The rover swings its digging ladder with two links, one on each side, and a single gear drives both. Design the shaft that joins them. One a year.

Distances are from the rover's middle, along the shaft. Plain bronze bushes with a 20.07 mm bore lie from 104 to 112.5 mm on both sides. The links, 15 mm thick with 20 mm bores, lie from 113 to 128 mm. The gear's hub, also 20 mm, lies from 70 to 100 mm on one side only. All three hubs are cross-drilled 8 mm: the links at 120.5, the gear at 78. An angle sensor's ring clamps on near the other bush. Moving parts pass at 129.5 mm on both sides.

The gear gives 125 N m, 200 at peak, and if the ladder catches, one link may take all of it. The gear and both links must stay in line with each other, without play.

Bushes, hubs and sensor all want 20 mm, so the shaft needs no steps: ground 42CrMo4 bar, sawn, faced and cross-drilled. Turning journals would add work and corners for cracks to start from.

It is 256 mm long and ends flush with the links, 1.5 mm clear of what passes outside. The ends have a 0.5 mm chamfer to lead into the bores.

Three 8 mm cross holes, all in one direction, take spring pins, which fill their holes and so leave no play; keys would rattle as the load reverses. The holes are also the weak spots. With all 200 N m going to one link, the drilled section of about 1,040 mm³ sees 193 MPa, which this steel bears well and mild steel would not with any comfort. Each side of a pin then carries 200 N m over 20 mm, or 10 kN, about half of what a heavy 8 mm pin shears at.

The model, in CadQuery:

```python
"""Cross shaft."""

import cadquery as cq

TUBE = 25
HALF = TUBE / 2
EASE = 0.5  # lead-in chamfer
GUIDE_Y = 145
PIVOT_T = 3
LINK_T = 15
LOWER_LINK_Y = GUIDE_Y - HALF - PIVOT_T - 1.5
SWING_GEAR_Y = 100
CRANK_D = 20
CRANK_PIN = 8
GEAR_PIN = 22

CRANK_PINS = (-LOWER_LINK_Y + LINK_T / 2, SWING_GEAR_Y - GEAR_PIN, LOWER_LINK_Y - LINK_T / 2)

pin_holes = (
    cq.Workplane("XZ")
    .pushPoints([(0, y) for y in CRANK_PINS])
    .circle(CRANK_PIN / 2)
    .extrude(CRANK_D, both=True)
)

piece = (
    cq.Workplane("XY")
    .circle(CRANK_D / 2)
    .extrude(LOWER_LINK_Y, both=True)
    .faces("|Z")
    .edges()
    .chamfer(EASE)
    .cut(pin_holes)
)

result = piece
```
